This ring bolts a pump's port to a DN150 PN25 pipe flange. The old pipe's bolt holes may stand at any angle, so the ring must turn freely on the port's collar.

Measured back from the port's sealing face:
- The collar is 208 mm across.
- A round wire ring, 5 mm thick, sits half sunk in the collar with its middle at 7.5 mm. It is fitted after your part, which pulls against it and must keep it from springing out.
- A stop on the pump stands at 40 mm. It is the end of a rib, 22 mm wide, on top of the port; it stands 8 mm higher than the collar there, and rises farther back. Your part must be able to slide back 9 mm from its working place, and must never stand proud of the sealing face.

Eight M24 bolts lie on a 250 mm circle. At 25 bar, taken over the whole collar, they carry 85 kN together. The pipe's axis is 160 mm above the floor. The part stays dry. Two per pump, 3,000 a year.

A separate ring on the collar turns to the pipe's bolt holes, whatever their angle. Its eight holes are M24 threads right through, for bolts put in from the pipe's side that end flush with the ring's back. With plain 26 mm holes it can't be bolted at every angle: within about 12° of the port's top a bolt's head, 15 mm high, meets the pump's rib, which leaves only 9 mm behind the ring. Its bore has 0.3 mm radial play. It stays dry, so painted ductile iron serves; it is sand cast as a plain ring, turned all over, drilled and tapped.

The face toward the pipe has a recess 7 mm deep and 213.2 mm across. Its floor bears on the wire ring. Its wall stands only 0.1 mm outside the wire, so the wire cannot climb out of its groove under load.

The bolts pull about 20.5 mm outside the wire, which tries to twist the ring. Through a bolt's thread only 19.4 mm of width is left. With 28 mm thickness the stress there is 85,000 × 20.5 / 2π / (19.4 × 28² / 6), or about 110 MPa, which ductile iron bears. That is the water's thrust alone; tightened bolts pull harder, to press the gasket. At a yield point of 250 MPa the ring gives way under about 194 kN, far less than eight M24 bolts can pull. So it needs a rubber gasket, and bolts tightened to 70 N·m, no more: about 15 kN each and 117 kN together. With so soft a gasket the water's thrust can come almost wholly on top: up to 202 kN and 260 MPa. So the iron is a stronger grade, EN-GJS-500-7, which bears 300 MPa before it yields.

In its working place the ring lies from 3 to 31 mm behind the sealing face, so the 9 mm of slide remains. Its 300 mm diameter clears the floor by 10 mm.

The part in FreeCAD (millimetres):

```python
"""Loose flange. Its recess bears on the wire ring, and keeps this in its groove.
z = 0 is the ring's back, 31 mm behind the port's sealing face, and z runs toward the pipe.
FLANGE_X and RING_X count from the pump's upright axis, 242.5 mm behind the sealing face."""

import math
import FreeCAD as App
import Part
from FreeCAD import Vector

FLANGE_R, FLANGE_T, FLANGE_PCD, FLANGE_THREAD, FLANGE_PLAY, FLANGE_X = 150, 28, 250, 24, 0.3, 211.5
COLLAR_R = 104
RING_WIRE = 5
RING_X = 235

bore, recess, floor = COLLAR_R + FLANGE_PLAY, COLLAR_R + RING_WIRE / 2 + 0.1, RING_X - RING_WIRE / 2 - FLANGE_X
bend = RING_WIRE / 2 - 0.5

# Half section in the XZ plane, with the recess's rounded corner as an arc
points = [Vector(x, 0, z) for x, z in (
    (recess - bend, floor), (bore, floor), (bore, 1), (bore + 1, 0), (FLANGE_R - 2, 0), (FLANGE_R, 2),
    (FLANGE_R, FLANGE_T - 2), (FLANGE_R - 2, FLANGE_T), (recess, FLANGE_T), (recess, floor + bend))]
middle = Vector(recess - bend + bend * math.sqrt(0.5), 0, floor + bend - bend * math.sqrt(0.5))
corner = Part.Arc(points[-1], middle, points[0]).toShape()
profile = Part.Face(Part.Wire(Part.makePolygon(points).Edges + [corner]))
flange = profile.revolve(Vector(0, 0, 0), Vector(0, 0, 1), 360)

# Bolt holes, tapped M24 right through; drawn at the thread's outer diameter, drilled 21 mm
holes = []
for k in range(8):
    angle = math.radians(22.5 + 360 * k / 8)
    place = Vector(FLANGE_PCD / 2 * math.cos(angle), FLANGE_PCD / 2 * math.sin(angle), -1)
    holes.append(Part.makeCylinder(FLANGE_THREAD / 2, FLANGE_T + 2, place))

result = flange.cut(holes)
Part.show(result)
```
